- Hollow shaft of a robot joint: carries rotor, gear cam, brake hub and encoder nut round a Ø13 cable tube, which can wander 0.15 mm and must not be touched.
- Datum: front end z = 0, rear positive.
- Cam: bore Ø20, 3 deep, against the front end; four M1.6 on Ø16.9, reaching 3.6 mm in. It must run true.
- Bearings: 20 × 27 × 4 from z = 9.9; 17 × 23 × 4 from z = 30.1.
- Seal sleeve, bore Ø20.06, z = 3.2 to 9.9: glued on from the front, against the front bearing's inner ring.
- Rotor: bore Ø18, z = 17.6 to 25.9, fitted from the rear.
- Spacer, bore Ø17, z = 34.1 to 40.5; then the brake hub to 44.9, bore Ø17 with flats 16.04 apart.
- Nut M16 × 0.5, z = 44.9 to 47.9, clamps hub, spacer and rear bearing.
- 0.16 N m, 20 N thrust, 5,960 rpm.
- 1,500 a year.

Everything threads over one end or the other, so the shaft steps down toward the rear: 20, 18, 17 and 16 mm. A Ø22 collar between front bearing and rotor gives both a shoulder. The bore is 13.75 mm, which leaves the tube 0.375 mm all round.

Torque hardly matters. Even in the thread relief, where the wall is 0.78 mm, 0.16 N m would give 160/(2 × 166 × 0.78) = 0.6 MPa. The small threads ask for a strong alloy: the M1.6 holes leave about 0.75 mm of metal on either side. So the shaft is turned from 7075.

Journals, rotor seat and cam seat are turned in one chucking, to run true together. The journals are 0.01 mm over the bearings' bores, the cam's seat 0.01 mm under. The rotor's seat is 17.94 mm, for adhesive. Two flats, 16 mm apart, are milled last and drive the brake hub.

CAD program (build123d, mm):

```python
"""Motor shaft."""

import math
from build123d import *

OUTPUT_PROUD = 7  # output face to fixed face
FRONT_RING_L, REAR_RING_L, FLANGE_L = 8.5, 5, 1.5  # output bearing's outer ring, the ring behind it, flexspline flange
MOTOR_L = 20
Z_SPLIT = OUTPUT_PROUD + FRONT_RING_L
Z_FLANGE = Z_SPLIT + REAR_RING_L
Z_MOTOR = Z_FLANGE + FLANGE_L
Z_BRAKE = Z_MOTOR + MOTOR_L
EDGE = 0.2  # broken edges and seams
LEAD_IN = 0.3  # chamfer at every seat and spigot
SLIP = 0.04  # comes off a spigot
SNUG = 0.01  # comes off each spigot that centres the wave generator in the gear (H6/h5): 0.017 off centre in all
TIGHT = 0.01  # goes on a bearing journal (k5); each inner ring is also held between shoulders
BOND = 0.06  # glue gap on the diameter
PITCH = {1.6: 0.35, 2: 0.4, 2.5: 0.45}  # ISO 261 coarse threads
DRILL_POINT = 118
Z_CAM = 8.6
CAM_L = 4
CAM_SHOULDER_L = 0.8
CAM_PCD = 16.9
CAM_ANGLES = [45 + 90 * k for k in range(4)]
STACK_L = 6.3
ROTOR_BORE_D = 18
ROTOR_L = 8.3
FRONT_BEARING = (20, 27, 4)  # 6704
REAR_BEARING = (17, 23, 4)  # 6703
REAR_SPIGOT_L = 1.5
PLATE_SEAT = 1.3
STATOR_SEAT = 10
Z_FRONT_BEARING = Z_MOTOR + PLATE_SEAT
Z_STACK = Z_MOTOR + STATOR_SEAT
Z_ROTOR = Z_STACK + (STACK_L - ROTOR_L) / 2
FLOOR_T = 4
Z_REAR_BEARING = Z_BRAKE + REAR_SPIGOT_L
Z_YOKE = Z_REAR_BEARING + FLOOR_T
YOKE_L, AIR_GAP, ARMATURE_T, DISC_T, END_PLATE_T = 6.5, 0.1, 1.2, 1.5, 1.2
HUB_L = 4.4
HUB_PROUD = 0.3
Z_ARMATURE = Z_YOKE + YOKE_L + AIR_GAP
Z_DISC = Z_ARMATURE + ARMATURE_T
Z_END_PLATE = Z_DISC + DISC_T
Z_NUT = Z_END_PLATE + END_PLATE_T + HUB_PROUD
Z_HUB = Z_NUT - HUB_L
SHAFT_BORE_D, SHAFT_COLLAR_D, SHAFT_AF = 13.75, 22, 16  # two flats drive the brake hub
NUT_THREAD_D = 16
NUT_L = 3
THREAD_RELIEF_D, THREAD_RELIEF_W = 15.3, 1.3
FLAT_RUN_OUT, CAM_THREAD_L = 0.4, 4.2
Z_SHAFT = Z_CAM + CAM_L + CAM_SHOULDER_L
SHAFT_L = Z_NUT + NUT_L - Z_SHAFT
OUTWARD = (Align.MIN, Align.CENTER)


def polar(radius, angle, z=0):
    return (radius * math.cos(math.radians(angle)), radius * math.sin(math.radians(angle)), z)


def circle_of(pcd, angles, z=0):
    return [polar(pcd / 2, a, z) for a in angles]


def from_below(points):
    return [Location(p, (180, 0, 0)) for p in points]


def chamfered(outline):
    """The points (diameter, height) of a turned outline, with its chamfers cut."""
    points = []
    for k, (d, z, *size) in enumerate(outline):
        if not size:
            points.append((d, z))
            continue
        for next_d, next_z, *_ in (outline[k - 1], outline[(k + 1) % len(outline)]):
            share = size[0] / math.hypot((next_d - d) / 2, next_z - z)
            points.append((d + share * (next_d - d), z + share * (next_z - z)))
    return points


def half_section(outside, inside):
    """The sketch of a turned piece between its outer and inner outline."""
    with BuildSketch(Plane.XZ) as sketch:
        Polygon(*[(d / 2, z) for d, z in chamfered(outside + inside[::-1])], align=None)
    return sketch.sketch


def plain(d, low, high, edge=0):
    """A straight outline, with both ends chamfered if an edge is given."""
    return [(d, z, edge) if edge else (d, z) for z in (low, high)]


def tap_drill(size):
    return round(size - PITCH[size], 2)


def tap_drill_depth(size, depth):
    return depth + 3 * PITCH[size]


class BlindHole(BasePartObject):
    """A tapped or reamed hole of diameter d, with the rest of its pilot hole and the drill's point under it."""

    def __init__(self, d, depth, pilot, pilot_depth):
        point = pilot / 2 / math.tan(math.radians(DRILL_POINT / 2))
        outline = [(0, 0), (d / 2, 0), (d / 2, -depth), (pilot / 2, -depth), (pilot / 2, -pilot_depth), (0, -pilot_depth - point)]
        face = Face(Wire.make_polygon([(r, 0, z) for r, z in outline]))
        super().__init__(Solid.revolve(face, 360, Axis.Z), mode=Mode.SUBTRACT)


class TappedHole(BlindHole):
    def __init__(self, size, depth):
        super().__init__(size, depth, tap_drill(size), tap_drill_depth(size, depth))


MOTOR_SHAFT_OUTSIDE = [(d, z - Z_SHAFT, *edge) for d, z, *edge in [
    (FRONT_BEARING[0] - SNUG, Z_SHAFT, LEAD_IN), (FRONT_BEARING[0] - SNUG, Z_FRONT_BEARING - LEAD_IN),
    *plain(FRONT_BEARING[0] + TIGHT, Z_FRONT_BEARING, Z_FRONT_BEARING + FRONT_BEARING[2]),
    *plain(SHAFT_COLLAR_D, Z_FRONT_BEARING + FRONT_BEARING[2], Z_ROTOR, EDGE),
    *plain(ROTOR_BORE_D - BOND, Z_ROTOR, Z_REAR_BEARING),
    *plain(REAR_BEARING[0] + TIGHT, Z_REAR_BEARING, Z_YOKE),
    (REAR_BEARING[0] - SLIP, Z_YOKE + LEAD_IN), (REAR_BEARING[0] - SLIP, Z_NUT - THREAD_RELIEF_W, EDGE),
    (NUT_THREAD_D, Z_NUT - THREAD_RELIEF_W), (NUT_THREAD_D, Z_NUT + NUT_L, LEAD_IN)]]
MOTOR_SHAFT_INSIDE = plain(SHAFT_BORE_D, 0, SHAFT_L, LEAD_IN)

relief = Z_NUT - THREAD_RELIEF_W - Z_SHAFT
with BuildPart() as shaft:
    revolve(half_section(MOTOR_SHAFT_OUTSIDE, MOTOR_SHAFT_INSIDE), Axis.Z)
    revolve(half_section(plain(SHAFT_COLLAR_D, relief, relief + THREAD_RELIEF_W), plain(THREAD_RELIEF_D, relief, relief + THREAD_RELIEF_W)),
            Axis.Z, mode=Mode.SUBTRACT)
    with BuildSketch(Plane.XY.offset(Z_HUB - FLAT_RUN_OUT - Z_SHAFT)):
        with PolarLocations(SHAFT_AF / 2, 2):
            Rectangle(SHAFT_AF, SHAFT_AF, align=OUTWARD)
    extrude(amount=HUB_L + FLAT_RUN_OUT - THREAD_RELIEF_W, mode=Mode.SUBTRACT)
    with Locations(*from_below(circle_of(CAM_PCD, CAM_ANGLES))):
        TappedHole(1.6, CAM_THREAD_L)

result = shaft.part
```
